- Swings a drive tray's handle out when it is unlocked, through 60 degrees. In an upright bay it needs at least 15 N mm at the end of that swing.
- Datum, mm: hinge axis x = y = 0, y rearwards, z = 0 at the handle's mid-height.
- Hinge pin: 2.7 across, inserted after the spring.
- Room round the axis: 6.2 across, between the handle's tails at z = ±3.3.
- Frame: a wall to the right, from y = 2.3 rearwards, at x = 3.8 there and 3.7 at y = 9, can take one end.
- Handle, shut: a flat surface at y = -9.4, from x = -16 to 0, 11 high. Pushing it forward opens the handle.
- The spring stays fully wound for years.
- 200,000 a year.

A torsion spring round the pin fits the room and acts directly on the hinge. It is bent from 0.8 mm spring wire, with six coils of 5.0 mean diameter. That gives 5.8 outside, and 4.2 inside for the pin to pass.

Counting the legs as half a coil, its rate is 206,000 x 0.8⁴ / (64 x 5 x 6.6) = 40 N mm per radian. Wound 90 degrees when shut, it gives 62 N mm; at 60 degrees open, 30 degrees remain and give 21, above the 15 needed. When shut, the wire carries about 1,230 MPa, before the extra for the coil's curvature. That suits hard-drawn spring wire, not softer grades.

The coils are pitched at 0.9, so they hardly rub, and the body is 6.3 high between the tails.

One leg, 9 long, runs rearwards and rests with its end on the frame's wall. The other runs forward and left for about 14 until it touches the handle's flat surface. Both legs are straight, so the spring drops in from the front.

The program draws the spring wound, as it sits with the handle shut. Bent to that shape it would give no torque. It must be made with the forward leg 90 degrees further round, the way the handle opens, so that it points forward and right. The same wire then makes 5.9 coils of 5.2 mean diameter, 6.0 outside, which still fits the room of 6.2.

CAD program (FreeCAD, mm):

```python
"""Lever spring, drawn wound, as with the handle shut; this is not its free shape.

The solid's origin is on the hinge axis at the handle's mid-height. PIVOT and LEVER_CORE count from the tray's origin.
"""

import FreeCAD as App
import Part
from FreeCAD import Vector

PIVOT = (46.8, 2.2)
LEVER_CORE = (30.5, 46.5, -7.2, 11)
TORSION_WIRE = 0.8
TORSION_R = 2.5
TORSION_PITCH = 0.9
TORSION_TURNS = 6
FIXED_LEG, FIXED_LEG_ANGLE, LEVER_LEG_ANGLE = 9, 5, 60


def torsion_path():
    """The lever spring about the pivot: fixed leg, coils, and the leg whose end touches the handle's flat surface."""
    height = TORSION_PITCH * (TORSION_TURNS + (LEVER_LEG_ANGLE - FIXED_LEG_ANGLE) / 360)
    helix = Part.makeHelix(TORSION_PITCH, height, TORSION_R, 0, True)
    helix = helix.translated(Vector(0, 0, -height / 2))
    coils = helix.rotated(Vector(0, 0, 0), Vector(0, 0, 1), -FIXED_LEG_ANGLE).Edges[0]
    ends = (coils.FirstParameter, coils.LastParameter)
    start, end = (coils.valueAt(p) for p in ends)
    first, last = (Vector(t.x, t.y, 0).normalize() for t in (coils.tangentAt(p) for p in ends))
    reach = (LEVER_CORE[2] - TORSION_WIRE / 2 * last.x - PIVOT[1] - end.y) / last.y
    return [
        Part.LineSegment(start - first * FIXED_LEG, start).toShape(),
        coils,
        Part.LineSegment(end, end + last * reach).toShape(),
    ]


legs_and_coils = torsion_path()
fixed_leg = legs_and_coils[0]
path = Part.Wire(legs_and_coils)

leg_start = fixed_leg.valueAt(fixed_leg.FirstParameter)
leg_direction = fixed_leg.tangentAt(fixed_leg.FirstParameter)
profile = Part.Wire([Part.Circle(leg_start, leg_direction, TORSION_WIRE / 2).toShape()])

# solid, Frenet
result = path.makePipeShell([profile], True, True)
Part.show(result)
```
